Design the bearing housing in which a pallet truck's tiller swivels. Measure from the underside of its mounting plate, on the swivel axis.

The plate is 10 thick, with a 60.3 hole and four M6 threads on a 74 circle. Two flanged bushes carry the spindle: 39 outside, 16 long including a 2 mm flange of 47 diameter. The lower flange's outer face lies at 0 and the upper one's at 60, where the spindle's shoulder rests on it. A greased O-ring, 51 x 4, has to rub lightly on that shoulder so that the tiller doesn't swing by itself. Two fixed stops stand 47 from the axis, above the plate.

The operator's pull, 300 N, acts 475 up. The truck works indoors, and we build 200 a year.

The bushes must line up, so one 39 mm bore runs right through and is cut in one set-up. The part is round throughout, which makes it a turning job. I use 6061-T6, black anodised.

The pull loads the upper bush with 300 x 467 / 44 = 3.2 kN. The wall round the bore is 10.5 mm, ample for that. An 88 mm flange, 8 thick, sits on the plate and clears the stops by 3 mm; its four screws see about 1 kN each at most. Below it the body fills the plate's hole and centres itself.

A recess 2 deep takes the lower bush's flange. At the top, a ledge at 56.7 leaves 3.3 mm under the shoulder, which squeezes the 4 mm O-ring by 0.7. A 51 mm spigot keeps the ring centred.

The model, in build123d:

```python
"""Tiller housing."""

import math
from build123d import *

CUT = Mode.SUBTRACT
PLAN = Plane.XY
SIDE = Plane.XZ
CLEAR = {3: 3.4, 4: 4.5, 5: 5.5, 6: 6.6, 8: 9, 10: 11, 12: 13.5}  # ISO 273 clearance holes


def polar(r, angle, centre=(0, 0)):
    return centre[0] + r * math.cos(math.radians(angle)), centre[1] + r * math.sin(math.radians(angle))


def circle_of(d, count, start=0):
    return [polar(d / 2, start + 360 * k / count) for k in range(count)]


COLUMN_TOP = 570
TILLER_PLATE_T = 10
HOUSING_D = 60
HOUSING_H = 58
HOUSING_SCREWS = circle_of(74, 4, 45)
SPINDLE_TOP = COLUMN_TOP + HOUSING_H + 10
JOURNAL_SEAT = 39
SPINDLE_T = 8
FRICTION_RING, FRICTION_GAP = (51, 4), 3.3  # a greased O-ring keeps the tiller from swinging by itself


def path(corners, closed=False):
    """Lines through corners (u, v), each rounded by its third number."""
    ends, edges = [], []
    for k, corner in enumerate(corners):
        p, r = Vector(*corner[:2]), corner[2] if len(corner) > 2 else 0
        if not r:
            ends.append((p, None, p))
            continue
        a, b = ((Vector(*corners[j % len(corners)][:2]) - p).normalized() for j in (k - 1, k + 1))
        half = math.radians(a.get_angle(b)) / 2
        ends.append((p + a * r / math.tan(half), p + (a + b).normalized() * (r / math.sin(half) - r), p + b * r / math.tan(half)))
    for k, (start, middle, end) in enumerate(ends):
        if middle is not None:
            edges.append(Edge.make_three_point_arc(start, middle, end))
        if (closed or k + 1 < len(ends)) and (ends[(k + 1) % len(ends)][0] - end).length > 1e-6:
            edges.append(Edge.make_line(end, ends[(k + 1) % len(ends)][0]))
    return Wire(edges)


def outline(*corners):
    return Face(path(corners, True))


def prism(face, plane, start, end, mode=Mode.ADD):
    """Extrudes a sketch on PLAN or SIDE from start to end along z or y."""
    way = Vector(*map(abs, plane.z_dir))
    extrude(Pos(way * start) * (plane * face), amount=end - start, dir=way, mode=mode)


def rounds(d, plane, places, start, end, mode=Mode.ADD):
    prism(Sketch([Pos(*p) * Face(Wire.make_circle(d / 2)) for p in places]), plane, start, end, mode)


def holes(d, plane, places, start, end):
    rounds(d, plane, places, start, end, CUT)


def turned(*corners, mode=Mode.ADD):
    """Revolves corners (diameter, z) about z."""
    revolve(SIDE * outline(*((c[0] / 2, *c[1:]) for c in corners)), Axis.Z, mode=mode)


d, h, t, seat = HOUSING_D, HOUSING_H, TILLER_PLATE_T, JOURNAL_SEAT
ledge = SPINDLE_TOP - SPINDLE_T - COLUMN_TOP - FRICTION_GAP
with BuildPart() as housing:  # one bore for both flanged bushes
    turned((48, 0), (d - 1, 0), (d, 0.5), (d, t), (88, t), (88, t + 7.5), (87, t + 8), (d, t + 8), (d, ledge - 0.3), (d - 0.6, ledge), (FRICTION_RING[0], ledge), (FRICTION_RING[0], h),
           (seat + 1, h), (seat, h - 0.5), (seat, 2.5), (seat + 1, 2), (48, 2))
    holes(CLEAR[6], PLAN, HOUSING_SCREWS, t, t + 8)

result = housing.part
```
